- Carries a 15 kg tool plate round a stage's fixed top cover. Datum: centre of the carriage plate's top; x along travel.
- Carriage plate: top 91 wide; M5 threads (±52, ±39); 4 mm dowels (30, ±39), 6 high; grease inlets to the bearings (±65, ±42).
- Tool plate: underside z = 25; M5 at y ±70, x −60, 0, 30, 60.
- Top cover: 129 wide, edges down to z = 13.2, screw heads up to z = 23.7. Side covers end at z = −1.
- Front face, y = −74: connector arm, M4 at x −49.5 and −10.5, z = 8; chain bracket, M3 at x −23 and −5, z = 20; M5 grease nipple.
- Motor leads rise at (−29.5, −20.5), an encoder cable at (−17.5, 30). Both go to the arm, at x −33, z = 5 and x −40.5, z = 4, with metal between them.
- Earth: M3 thread at (7, 20) for the saddle's own lug, on a seat kept free of anodising. On the carriage plate, to be left open from above: M3 earth screws at (−13.5, −33.5), (−19, −28.5) and (−10.5, 13.5), cable clips screwed down at (−17, −14) and (−23.5, 17.5).
- 400 a year.

Milled from 6061-T6 plate, 148 wide and 140 long. Wings 12 thick pass 1.2 under the cover's edges. Strips 8 wide rise outside it to z = 25, 1.5 clear of its sides.

The load hardly matters: 200 N on one strip gives 200 × 24.5/(140 × 12²/6), about 1.5 MPa. The 12 mm is needed for the bores inside.

Grease galleries of 2.5 run at z = 9, along the middle and across, then down to the four inlets. They are straight, so they can be gun-drilled and plugged from outside.

Two windows let the wires come up, with an 8 mm rib between them for the middle gallery. A 7 mm bore takes the motor leads from the front window. The encoder's 5 mm bore runs 81 deep, past that window behind 1 mm of metal and 1.25 under the middle gallery. Galleries at z = 8 would leave only 0.25 there, too thin to drill: the two bores cross 74 and 110 deep, where a drift of 1 mm in a metre takes 0.18 of it, and 0.07 of error in their starts takes the rest. Grease would then run into the encoder's bore instead of to the bearings. At z = 9 the same errors still leave 1 mm between the bores, and there is 1.75 above the gallery.

The dowel holes are a slip fit, so the saddle lifts off.

The part in build123d (millimetres):

```python
"""Saddle. Passes under the top cover and carries the load on its two strips."""

from build123d import *

HEIGHT = 86  # from the stage's underside, as SADDLE_Z and ARM_Z are; the strips are raised until a load passes 1.3 over the cover screws
CLEAR = {2.5: 2.9, 3: 3.4, 4: 4.5, 5: 5.5, 6: 6.6}
TAP_DRILL = {2.5: 2.05, 3: 2.5, 4: 3.3, 5: 4.2, 6: 5}
BORE = {4: 8, 5: 10}
RUN_OUT = 2.5  # drilled hole beyond a blind thread


def grid(us, vs):
    return [(u, v) for v in vs for u in us]


RAIL_Y = 42
BLOCK_X = 40
BLOCK_PORT = 25
CARRIAGE_L, SADDLE_W, SADDLE_Z, WING_T, STRIP_W = 140, 148, 61, 12, 8
SADDLE_H, CORNER_R, STRIP_BEVEL = HEIGHT - SADDLE_Z, 1, 0.5
LOAD_HOLES, LOAD_THREAD = grid((-60, 0, 30, 60), (-70, 70)), 9  # M5 for the load
CHAIN_HOLES = grid((-23, -5), [20])  # M3 for a cable chain's bracket
FEED_X = BLOCK_X + BLOCK_PORT
SPARE_X = 43
NIPPLE_X = -1
GALLERY_Z = 9  # leaves 1.25 over the encoder's bore, for the drift of two deep drills
GALLERY_D, PORT_THREAD, MAIN_GALLERY, PLUG_THREAD = TAP_DRILL[3], 6.5, 137, 3.7
GALLERIES = [(-FEED_X, 119), (NIPPLE_X, 78), (SPARE_X, 78), (FEED_X, 119)]  # x and depth
FEEDS, FEED_D = grid((-FEED_X, FEED_X), (-RAIL_Y, RAIL_Y)), 2.5  # down to the blocks
SADDLE_SCREWS = grid((-52, 52), (-39, 39))
HEAD_SINK = 5.5
DOWELS = grid([30], (-39, 39))
DOWEL_SLIP = 4.07
WINDOWS = [((33, 39, 6), (-20.5, -23.5)), ((45, 37, 6), (-23.5, 22.5))]  # size and centre
POWER_X, POWER_Z, POWER_D, POWER_DEPTH = -33, 5, 7, 36
SIGNAL_X, SIGNAL_Z, SIGNAL_D, SIGNAL_DEPTH = -40.5, 4, 5, 81
ARM_X = -33
ARM_Z = 62
FLANGE_X = 3
ARM_SCREWS = grid([FLANGE_X + s * 19.5 for s in (-1, 1)], [7])
ARM_THREAD = 9.5
ARM_HOLES = [(ARM_X + x, ARM_Z + z - SADDLE_Z) for x, z in ARM_SCREWS]
SADDLE_EARTH = (7, 20, 180)
EARTH_THREAD = 6.5
ON_FLOOR = (Align.CENTER, Align.CENTER, Align.MIN)


def on(plane, points, flip=False):
    """Places on a plane; their z points out of the work."""
    return [plane.location * Pos(u, v) * Rot(180 * flip, 0, 0) for u, v in points]


def turned(plane, places):
    return [plane.location * Pos(u, v) * Rot(0, 0, turn) for u, v, turn in places]


def level(z):
    return Plane.XY.offset(z)


def threads(places, d, depth):
    """The room of blind tapped holes."""
    thread = Solid.make_cylinder(d / 2, depth, level(-depth))
    pilot = Solid.make_cylinder(TAP_DRILL[d] / 2, RUN_OUT, level(-depth - RUN_OUT))
    return [place * (thread + pilot) for place in places]


front, end = Plane.XZ.offset(SADDLE_W / 2), Plane.YZ.offset(CARRIAGE_L / 2)
with BuildPart() as saddle:
    with BuildSketch():
        RectangleRounded(CARRIAGE_L, SADDLE_W, CORNER_R)
    extrude(amount=SADDLE_H)
    with Locations((0, 0, WING_T)):
        Box(CARRIAGE_L, SADDLE_W - 2 * STRIP_W, SADDLE_H, align=ON_FLOOR, mode=Mode.SUBTRACT)
    chamfer(saddle.edges().group_by(Axis.Z)[-1], STRIP_BEVEL)
    with BuildSketch():
        for size, centre in WINDOWS:
            with Locations(centre):
                RectangleRounded(*size)
    extrude(amount=WING_T, mode=Mode.SUBTRACT)
    with Locations(on(front, [(POWER_X, POWER_Z)])):
        Hole(POWER_D / 2, POWER_DEPTH)
    with Locations(on(front, [(SIGNAL_X, SIGNAL_Z)])):
        Hole(SIGNAL_D / 2, SIGNAL_DEPTH)
    add(threads(turned(level(WING_T), [SADDLE_EARTH]), 3, EARTH_THREAD), mode=Mode.SUBTRACT)
    with Locations(on(level(WING_T), SADDLE_SCREWS)):
        CounterBoreHole(CLEAR[5] / 2, BORE[5] / 2, HEAD_SINK)
    with Locations(DOWELS):
        Hole(DOWEL_SLIP / 2)
    with Locations(on(front, CHAIN_HOLES)):
        Hole(1.5, STRIP_W)
    add(threads(on(level(SADDLE_H), LOAD_HOLES), 5, LOAD_THREAD), mode=Mode.SUBTRACT)
    add(threads(on(front, ARM_HOLES), 4, ARM_THREAD), mode=Mode.SUBTRACT)
    for x, depth in GALLERIES:  # grease: across, along the middle, and down to each block
        with Locations(on(front, [(x, GALLERY_Z)])):
            Hole(GALLERY_D / 2, depth)
        add(threads(on(front, [(x, GALLERY_Z)]), 5, PORT_THREAD), mode=Mode.SUBTRACT)
    with Locations(on(end, [(0, GALLERY_Z)])):
        CounterBoreHole(GALLERY_D / 2, 1.5, PLUG_THREAD, MAIN_GALLERY)
    with Locations(on(Plane.XY, FEEDS, True)):
        Hole(FEED_D / 2, GALLERY_Z)

result = saddle.part
```
